To meet IP40, a 1 mm probe, though not fine dust, must be kept out of a carriage that runs on a 45 mm wide profile, whose top face is the datum. The carriage has two pad rows, 52.6 x 6 mm at ±17.25 mm, which carry the payload 9 mm up. Each row has an 8 mm gap, 8.5 mm off the middle toward opposite ends, with a seat at 6.5 mm and an M2.5 thread. The rows' ends are bevelled underneath at 30°, about 2.2 mm up. Flat faces for a switch flag, 28.4 mm long, stand at ±21.8 mm and reach 5 mm up. A steel strip arches through the middle, its top at 6.25 mm. Two shoes that press it down sit 2.6 mm up, 29 mm from the middle, on 3 mm press-in studs, 2.8 mm long, at ±28.5 and ±7 mm; each is pushed up with 1.5 N. Yearly quantity: 5,000.

A thin shell with windows, bosses and snap hooks is a moulding. Acetal is chosen because its hooks flex and recover.

The rim runs 0.5 mm above the profile, half the probe's size, without touching it. Fine dust can still drift in under it. The top is at 8.2 mm, so the pads stand 0.8 mm clear and the payload never rests on the cover. With a 1.4 mm roof, 0.5 mm remains over the strip.

Two countersunk screws in the pad gaps hold the middle, but the shoes push up near the ends. Four hooks therefore catch under the bevelled ends of the pad rows. Their 0.5 mm barbs slope on both sides, so the cover goes on and comes off by hand.

Windows leave just under 0.3 mm around the pads. The skirt is 0.9 mm thick and notched for the flag faces, which stand 0.15 mm proud. Four bosses with 3 mm holes take the shoes' studs.

The model, in CadQuery:

```python
"""Slide cover; its origin lies in its rim, 0.5 above the profile's top.

Heights named _Z count from the profile's underside, 45 below its top; GAP_H and FLAG_H count from SLIDE_Z.
"""

import cadquery as cq
from math import atan2, hypot, radians, tan

DRAFT = 1.5
PLASTIC_DRAFT = 1
LEAD_IN = 0.3
SEAT_Z = 10
BLOCK_H = 13
SLIDE_Z = SEAT_Z + BLOCK_H
PAD_L, PAD_W, PAD_Y, PAD_R = 52.6, 6, 17.25, 0.6
COVER_SCREW_X, PAD_GAP, GAP_H = 8.5, 8, 28.5
FLAG_L = 28.4
FLAG_H = 27
FLAG_R = 1.3
PEG_D = 3
SHOE_Z = 47.6
STUD_X = 28.5
STUD_Y = 7
STUD_BOSS_D = 5.2
STUD_HOLE_DEEP = 3.2
COVER_Z, COVER_L, COVER_H, COVER_R = 45.5, 67.5, 7.7, 0.4  # the rim runs 0.5 above the profile's top, for IP40
COVER_W = 43.3
NOSE_W, NOSE_H, CROWN_X = 29, 5.8, 16
CORNER_IN_X, CORNER_OUT_X, CORNER_H = 32.3, 30.8, 6.5  # the corners are swept back, and fall toward the ends
COVER_WALL, SKIRT_T, COVER_PLAY = 1.4, 0.9, 0.3
COVER_HEAD_D = 4.7
COVER_LAND = 0.2
COVER_HOLE_D, COVER_SINK = 2.8, 0.1
HOOK_X, HOOK_Y, HOOK_Z = PAD_L / 2 + 0.25, 18.2, 47.2  # four hooks snap under the pad rows' ends and bear the strip's lift
HOOK_W, HOOK_T = 2.6, 1
BARB, BARB_LAND, BARB_ANGLE = 0.5, 0.3, 30  # lead-in and catch both slope, so the cover goes on and comes off by hand
PIN_HOLES = [(0, j * PAD_Y) for j in (-1, 1)]
COVER_SCREWS = [(-j * COVER_SCREW_X, j * PAD_Y) for j in (-1, 1)]
HOOKS = [(j * HOOK_Y, turn) for j in (-1, 1) for turn in (0, 180)]


def slope(height, angle=DRAFT):
    return height * tan(radians(angle))


def cover_form(wall=0.0, skirt=0.0):
    """The cover as a solid; with wall and skirt, the room inside it."""
    nose, side = NOSE_W / 2 - wall, COVER_W / 2 - skirt
    quarter = [(COVER_L / 2 - wall, nose), (CORNER_IN_X - wall, nose), (CORNER_OUT_X - wall, side)]
    half = [(x, -y) for x, y in quarter[::-1]] + quarter
    outline = half + [(-x, -y) for x, y in half]
    plan = cq.Sketch().polygon(outline + outline[:1]).vertices("<X or >X or <Y or >Y").fillet(2 * COVER_R)
    top = COVER_H - wall
    form = cq.Workplane("XY").placeSketch(plan).extrude(top, taper=DRAFT if wall else PLASTIC_DRAFT)
    # The corners fall a little toward the ends, the crown between them further
    for start, end_h, width in ((PAD_L / 2, CORNER_H, COVER_W), (CROWN_X, NOSE_H, NOSE_W + 2 * wall)):
        run, fall = COVER_L / 2 - start, COVER_H - end_h
        half_chord = hypot(run, fall) / 2
        middle = (start + half_chord, top - half_chord * tan(atan2(fall, run) / 2))  # the arc leaves the top level
        above = (
            cq.Workplane("XZ")
            .moveTo(start, top)
            .threePointArc(middle, (COVER_L / 2, end_h - wall))
            .lineTo(COVER_L / 2, 2 * COVER_H)
            .lineTo(start, 2 * COVER_H)
            .close()
            .extrude(width / 2, both=True)
        )
        form = form.cut(above).cut(above.mirror("YZ"))
    return form


def cover_skin(wall=0.0, skirt=0.0):
    """The cover's form, outside or inside, with its top edges rounded."""
    form = cover_form(wall, skirt)
    tops = form.faces().filter(lambda f: f.normalAt().z > 0.5)
    walls = form.faces().filter(lambda f: abs(f.normalAt().z) < 0.5 and f.BoundingBox().zmin < COVER_R)
    wall_edges = walls.edges().vals()
    rim = [e for e in tops.edges().vals() if any(e.isSame(w) for w in wall_edges)]
    return form.newObject(rim).fillet(COVER_R)


def cover_hook():
    """The hook at a window's +X end, about y = 0; it hangs from the roof, and its barb lies under the window."""
    catch, roof, window = HOOK_Z - COVER_Z, COVER_H - COVER_WALL, PAD_L / 2 + COVER_PLAY
    land = catch - slope(BARB, BARB_ANGLE)
    tip = land - BARB_LAND - BARB / slope(1, BARB_ANGLE)
    back = HOOK_X + HOOK_T + slope(roof - tip, PLASTIC_DRAFT)
    hook = (
        cq.Workplane("XZ")
        .polyline([
            (window, roof + COVER_R), (window, roof), (HOOK_X, catch), (HOOK_X - BARB, land), (HOOK_X - BARB, land - BARB_LAND), (HOOK_X, tip),
            (HOOK_X + HOOK_T, tip), (back, roof - COVER_R), (back + 2 * COVER_R, roof + COVER_R),
        ])
        .close()
        .extrude(HOOK_W, both=True)
    )
    flanks = (
        cq.Workplane("XY")
        .rect(COVER_L, HOOK_W - 2 * slope(catch, PLASTIC_DRAFT))
        .extrude(COVER_H, taper=-PLASTIC_DRAFT)
    )
    return hook.intersect(flanks)


def cover_hollow():
    """The room inside the cover, with its windows and notches."""
    hollow, hook = cover_skin(COVER_WALL, SKIRT_T), cover_hook()
    seat_h, shoe_h = SLIDE_Z + GAP_H - COVER_Z, SHOE_Z - COVER_Z
    studs = [(i * STUD_X, j * STUD_Y) for i in (-1, 1) for j in (-1, 1)]
    play = 2 * COVER_PLAY
    # Seats for the two screws, and bosses for the shoes
    seats = (
        cq.Workplane("XY", origin=(0, 0, seat_h))
        .pushPoints([(x, y + y / PAD_Y * SKIRT_T) for x, y in COVER_SCREWS])
        .rect(PAD_GAP - play, PAD_W + play + 2 * SKIRT_T)
        .extrude(COVER_H)
    )
    bosses = (
        cq.Workplane("XY", origin=(0, 0, shoe_h))
        .pushPoints(studs)
        .circle(STUD_BOSS_D / 2)
        .extrude(COVER_H, taper=-PLASTIC_DRAFT)
    )
    hollow = hollow.cut(seats).cut(bosses)
    stud_hole = (
        cq.Workplane("XZ")
        .polyline([(0, 0), (PEG_D / 2 + LEAD_IN, 0), (PEG_D / 2, LEAD_IN), (PEG_D / 2, STUD_HOLE_DEEP), (0, STUD_HOLE_DEEP)])
        .close()
        .revolve(360, (0, 0), (0, 1))
    )
    for x, y in studs:
        hollow = hollow.union(stud_hole.translate((x, y, shoe_h)))
    # Windows for the four pads
    bridges = cq.Workplane("XY").pushPoints(COVER_SCREWS).rect(PAD_GAP - play, 2 * PAD_W).extrude(2 * COVER_H)
    windows = (
        cq.Workplane("XY")
        .pushPoints(PIN_HOLES)
        .rect(PAD_L + play, PAD_W + play)
        .extrude(2 * COVER_H)
        .edges("|Z")
        .fillet(PAD_R + COVER_PLAY)
        .cut(bridges)
    )
    hollow = hollow.union(windows)
    for y, turn in HOOKS:
        hollow = hollow.cut(hook.rotate((0, 0, 0), (0, 0, 1), turn).translate((0, y, 0)))
    # Notches for the flag faces
    notches = (
        cq.Workplane("XY")
        .pushPoints([(0, -COVER_W / 2), (0, COVER_W / 2)])
        .rect(FLAG_L + play, 4 * SKIRT_T)
        .extrude(SLIDE_Z + FLAG_H + COVER_PLAY - COVER_Z, taper=DRAFT)
        .edges("|Y and >Z")
        .fillet(FLAG_R)
    )
    return hollow.union(notches)


skin, hollow = cover_skin(), cover_hollow()
cover = (
    skin.cut(hollow)
    .copyWorkplane(cq.Workplane("XY", origin=(0, 0, COVER_H)))
    .pushPoints(COVER_SCREWS)
    .cskHole(COVER_HOLE_D, COVER_HEAD_D + 2 * (COVER_SINK + COVER_LAND), 90, depth=COVER_H)
)

result = cover
```
